Three live brass bars, one per phase of a 400 V, 68 A supply, need an insulating body that clips onto an earthed 35 mm rail (lips 1 mm thick) and comes off with a screwdriver. Each bar is 25 mm wide, 50 mm long and 30 mm high, at 32 mm pitch; above its underside, outgoing 10 mm2 wires enter the upper end, which is only 15 mm high, at 7 mm (three, 8.5 mm apart) and a step 18 mm further in at 21 mm (two), and one 35 mm2 wire enters the lower end at 17 mm, all with collared ferrules. A flat cover closes the front flush with the bars, held by 2.9 mm screws 16 mm either side of centre and 32 mm above and below it; live metal needs 5.5 mm through air and 6.3 mm along surfaces, the bars' clamp screws are tightened in place, and neighbours leave 96 mm along the rail; 1,000 a year.

The body must insulate, stop the bars from twisting and grip a rail. Moulding in flame-retardant, glass-filled polyamide gives all three in one part, a box of 95 x 72 x 37 mm with 2 mm walls.

The bars sit 7 mm in front of the rail, which covers both insulation distances. Two cross ribs have notches 12 mm deep and 25.4 mm wide. These take the torque when a clamp is tightened. Low ribs at the ends stop the bars from sliding. Between phases, 2 mm barriers stand in the 7 mm gaps.

Ports follow the ferrules' collars: slots 8.8 mm high for the outgoing wires, too narrow for a 12 mm test finger, and a 14.5 mm hole for each incoming one.

Two fixed hooks hold the rail's upper lip. Below, a barb sits on a beam 46 mm long and 1.2 mm thick, freed by slits. A screwdriver pulls its tongue to let go.

The model, in FreeCAD:

```python
"""Distribution housing, drawn lying on its back: y points up the wall, and z to the front from the rail's face, so the bars' undersides are at BAR_Z."""

import math
import FreeCAD as App
import Part
from FreeCAD import Vector

RAIL_W = 35
FOOT_RECESS, FOOT_SLOT, FOOT_H, HOOK_REACH, CATCH_REACH = 35.3, 1.2, 4.5, 2, 1.2  # for an EN 60715 rail
HOOK_W = 9
CATCH_T = 1.2
CATCH_SPAN = 46
CATCH_W = 8
HOOK_T, HOOK_WALL, HOOK_TAPER, CATCH_POST, CATCH_SLIT = 2, 2.4, 10, (3, 6), 1.6
HOOK_MOUTH = FOOT_SLOT + HOOK_REACH * math.tan(math.radians(HOOK_TAPER))  # the hooks open toward their tips, so the foot swings off the lip
RELEASE_T, RELEASE_OUT, RELEASE_EYE = 2.4, 8, (4.5, 3)
BAR_W = 25
BAR_H = 30
BAR_HALF = 25
BAR_PITCH = 32
BAR_Z = 7  # the clearance from the live bars to the earthed rail
FEED_W, FEED_L, FEED_H, FEED_WALL, FEED_RIB_Y, FEED_SCREW_Y, FEED_PILOT = 95, 72, BAR_Z + BAR_H, 2, 23, 32, 14
FEED_SEAT, FEED_END_SEAT, FEED_END_RIB, FEED_BEAM_GAP = 12, 2, 12, 5.6
BAR_TIERS = [(BAR_HALF, 15, 7, 3), (7, BAR_H, 21, 2)]  # end, top, level and number of outlets; a key reaches the lower screws between the upper wires
BAR_OUTLET_PITCH = 8.5
BAR_INLET_Z = 17
OUTLET_PORT, INLET_PORT = 8.8, 14.5  # they pass the collars of DIN 46228-4 ferrules for 10 and 35 mm2
FIT = 0.4
PILOT = 2.5
PASS = 3.2
BOSS = 6.4
DRAFT, ROOT_R = 0.6, 0.5
BOTH = (-1, 1)


def rectangle(z, wide, long, centre=(0, 0), r=0):
    """The wire of a rectangle on the level z."""
    x, y = centre
    a, b = wide / 2 - r, long / 2 - r
    if not r:
        points = [Vector(x + i * a, y + j * b, z) for i, j in ((-1, -1), (1, -1), (1, 1), (-1, 1))]
        return Part.makePolygon(points + points[:1])
    arcs = [Part.makeCircle(r, Vector(x + i * a, y + j * b, z), Vector(0, 0, 1), turn, turn + 90)
            for i, j, turn in ((1, 1, 0), (-1, 1, 90), (-1, -1, 180), (1, -1, 270))]
    edges = []
    for arc, following in zip(arcs, arcs[1:] + arcs[:1]):
        edges += [arc, Part.makeLine(arc.valueAt(arc.LastParameter), following.valueAt(following.FirstParameter))]
    return Part.Wire(edges)


def blocks(z, height, wide, long, *centres):
    """Straight blocks that stand on the level z."""
    return [Part.makeBox(wide, long, height, Vector(x - wide / 2, y - long / 2, z)) for x, y in centres]


def drafted_pads(z, amount, wide, long, *centres, r=0):
    """Blocks from the level z, up or down, narrowing by the mould's draft."""
    inset = abs(amount) * math.tan(math.radians(DRAFT))
    return [Part.makeLoft([rectangle(z, wide, long, centre, r),
                           rectangle(z + amount, wide - 2 * inset, long - 2 * inset, centre, r - inset if r else 0)], True, True)
            for centre in centres or [(0, 0)]]


def drafted_discs(z, amount, d, *centres):
    """Round pins from the level z, up or down, narrowing by the mould's draft."""
    inset = abs(amount) * math.tan(math.radians(DRAFT))
    return [Part.makeCone(d / 2, d / 2 - inset, abs(amount), Vector(x, y, z), Vector(0, 0, math.copysign(1, amount))) for x, y in centres]


def prism(x, wide, *corners):
    """A polygon of (y, z) corners, extruded to both sides of x."""
    points = [Vector(x - wide / 2, y, z) for y, z in corners]
    return Part.Face(Part.makePolygon(points + points[:1])).extrude(Vector(wide, 0, 0))


def round_inside_corners(shape, radius=ROOT_R):
    """Fillets every sharp hollow edge that the moulding has so far; seats and windows are cut afterwards."""
    solid = shape.Solids[0]
    hollow = []
    for edge in solid.Edges:
        faces = solid.ancestorsOfType(edge, Part.Face)
        if len(faces) != 2:
            continue
        middle = edge.valueAt((edge.FirstParameter + edge.LastParameter) / 2)
        first, second = [face.normalAt(*face.Surface.parameter(middle)) for face in faces]
        # beside a hollow edge, a point in front of one face and behind the other is in the material
        if first.cross(second).Length > 0.5 and solid.isInside(middle + (first - second) * 0.05, 1e-6, False):
            hollow.append(edge)
    return solid.makeFillet(radius, hollow)


def grid(pitch, count=(2, 2)):
    return [((i - (count[0] - 1) / 2) * pitch[0], (j - (count[1] - 1) / 2) * pitch[1]) for j in range(count[1]) for i in range(count[0])]


def release_gap(reach):
    """The room between a device's floor and the tongue that frees its catch."""
    root = FOOT_RECESS / 2 + CATCH_T - 0.05
    flare, low = (reach - root) * math.tan(math.radians(DRAFT)), RELEASE_T - FOOT_H
    return prism(0, CATCH_W, (-root, 0), (-reach, flare), (-reach, low - flare), (-root, low))


def add_rail_foot(body, floor, long, hook_x):
    """Two fixed hooks above; below, a barb on a beam, which bends aside as the foot swings onto the rail or a screwdriver pulls its tongue."""
    edge, wide, reach = FOOT_RECESS / 2, CATCH_SPAN + 2 * CATCH_POST[0], long / 2 + RELEASE_OUT
    foot = drafted_pads(0, -FOOT_H, 2 * (hook_x + HOOK_T) + HOOK_W, HOOK_WALL, (0, edge + HOOK_WALL / 2))
    tip, heel, under = RAIL_W / 2 - HOOK_REACH, RAIL_W / 2 + HOOK_REACH, -FOOT_SLOT - HOOK_T
    for side in BOTH:
        foot.append(prism(side * hook_x, HOOK_W, (tip, -HOOK_MOUTH), (RAIL_W / 2, -FOOT_SLOT), (heel, -FOOT_SLOT), (heel, under), (tip, under)))
    foot += drafted_pads(0, -FOOT_H, *CATCH_POST, *[(side * (CATCH_SPAN + CATCH_POST[0]) / 2, -edge - CATCH_POST[1] / 2) for side in BOTH])
    foot += drafted_pads(0, -FOOT_H, wide, CATCH_T, (0, -edge - CATCH_T / 2))
    nose, root = CATCH_REACH - RAIL_W / 2, -edge - 0.2
    foot.append(prism(0, CATCH_W, (root, -FOOT_SLOT), (nose, -FOOT_SLOT), (nose, -FOOT_SLOT - 0.6), (root, -FOOT_H), (-reach, -FOOT_H),
                      (-reach, RELEASE_T - FOOT_H), (root, RELEASE_T - FOOT_H)))
    body = body.fuse(foot).removeSplitter()
    body = body.cut(release_gap(reach))
    body = body.cut(Part.Face(rectangle(0, *RELEASE_EYE, (0, RELEASE_OUT / 2 - reach), r=0.5)).extrude(Vector(0, 0, -FOOT_H)))
    body = body.cut(blocks(-FOOT_SLOT, floor + FOOT_SLOT, HOOK_W, 3, (-hook_x, edge - 1.4), (hook_x, edge - 1.4)))  # windows over the hooks and the barb
    body = body.cut(blocks(-FOOT_SLOT, floor + FOOT_SLOT, CATCH_W, CATCH_SLIT, (0, CATCH_SLIT / 2 - edge - 0.1)))
    body = body.cut(blocks(0, floor, CATCH_SPAN, CATCH_SLIT, (0, CATCH_SLIT / 2 - edge), (0, -edge - CATCH_T - CATCH_SLIT / 2)))  # slits free the beam
    return body.removeSplitter()


FEED_POLES = grid((BAR_PITCH, 0), (3, 1))
FEED_SCREWS = grid((BAR_PITCH, 2 * FEED_SCREW_Y))


def slot(x, y, z, between, d, depth):
    """A level slot that runs along y from its start."""
    a, r = between / 2, d / 2
    wire = Part.Wire([
        Part.makeLine(Vector(x - a, y, z - r), Vector(x + a, y, z - r)),
        Part.Arc(Vector(x + a, y, z - r), Vector(x + a + r, y, z), Vector(x + a, y, z + r)).toShape(),
        Part.makeLine(Vector(x + a, y, z + r), Vector(x - a, y, z + r)),
        Part.Arc(Vector(x - a, y, z + r), Vector(x - a - r, y, z), Vector(x - a, y, z - r)).toShape(),
    ])
    return Part.Face(wire).extrude(Vector(0, depth, 0))


def feed_ports(side):
    """The wire openings in the upper (1) or the lower (-1) wall of the distribution housing."""
    depth = FEED_WALL + 2 * FIT
    start = side * (FEED_L - FEED_WALL) / 2 - depth / 2
    if side < 0:
        return [Part.makeCylinder(INLET_PORT / 2, depth, Vector(x, start, BAR_Z + BAR_INLET_Z), Vector(0, 1, 0)) for x, _ in FEED_POLES]
    return [slot(x, start, BAR_Z + level, (count - 1) * BAR_OUTLET_PITCH, OUTLET_PORT, depth)
            for x, _ in FEED_POLES for _, _, level, count in BAR_TIERS]


inside, seat = (FEED_W - 2 * FEED_WALL, FEED_L - 2 * FEED_WALL), BAR_Z + FEED_SEAT
housing = drafted_pads(FEED_H, -FEED_H, FEED_W, FEED_L, r=2)[0]
housing = housing.cut(drafted_pads(FEED_H, FEED_WALL - FEED_H, *inside, r=1.2))

# between the phases, clear of the catch's beam
barriers = []
barrier_end, beam_y = (FEED_L - FEED_WALL) / 2, -(FOOT_RECESS + CATCH_T) / 2
for low, high in ((-barrier_end, beam_y - FEED_BEAM_GAP / 2), (beam_y + FEED_BEAM_GAP / 2, barrier_end)):
    barriers += drafted_pads(FEED_WALL, FEED_H - FEED_WALL, FEED_WALL, high - low, *[(side * BAR_PITCH / 2, (low + high) / 2) for side in BOTH])
housing = housing.fuse(barriers).removeSplitter()

ribs = drafted_pads(FEED_WALL, seat - FEED_WALL, FEED_W - FEED_WALL, FEED_WALL, (0, FEED_RIB_Y), (0, -FEED_RIB_Y))  # their notches take the torque of the clamp screws
housing = housing.fuse(ribs).removeSplitter()
ends = [(x, side * (FEED_L - FEED_WALL - FEED_END_RIB) / 2) for x, _ in FEED_POLES for side in BOTH]
housing = housing.fuse(drafted_pads(FEED_WALL, BAR_Z + FEED_END_SEAT - FEED_WALL, FEED_WALL, FEED_END_RIB, *ends)).removeSplitter()
housing = round_inside_corners(housing)

housing = housing.cut(drafted_pads(seat, BAR_Z - seat, BAR_W + FIT, 2 * BAR_HALF + FIT, *FEED_POLES))
bosses = drafted_discs(FEED_WALL, FEED_H - FEED_WALL, BOSS, *FEED_SCREWS)
bosses = [boss.rotated(Vector(x, y, 0), Vector(0, 0, 1), 90) for boss, (x, y) in zip(bosses, FEED_SCREWS)]  # hides the seams in the walls and barriers
housing = housing.fuse(bosses).removeSplitter()
housing = housing.cut(drafted_discs(FEED_H, -FEED_PILOT, PILOT, *FEED_SCREWS))
housing = housing.cut(drafted_discs(0, FEED_H - FEED_PILOT - FEED_WALL, PASS + FIT, *FEED_SCREWS))
housing = housing.cut([port for side in BOTH for port in feed_ports(side)])
housing = add_rail_foot(housing, FEED_WALL, FEED_L, BAR_PITCH)

result = housing
Part.show(result)
```
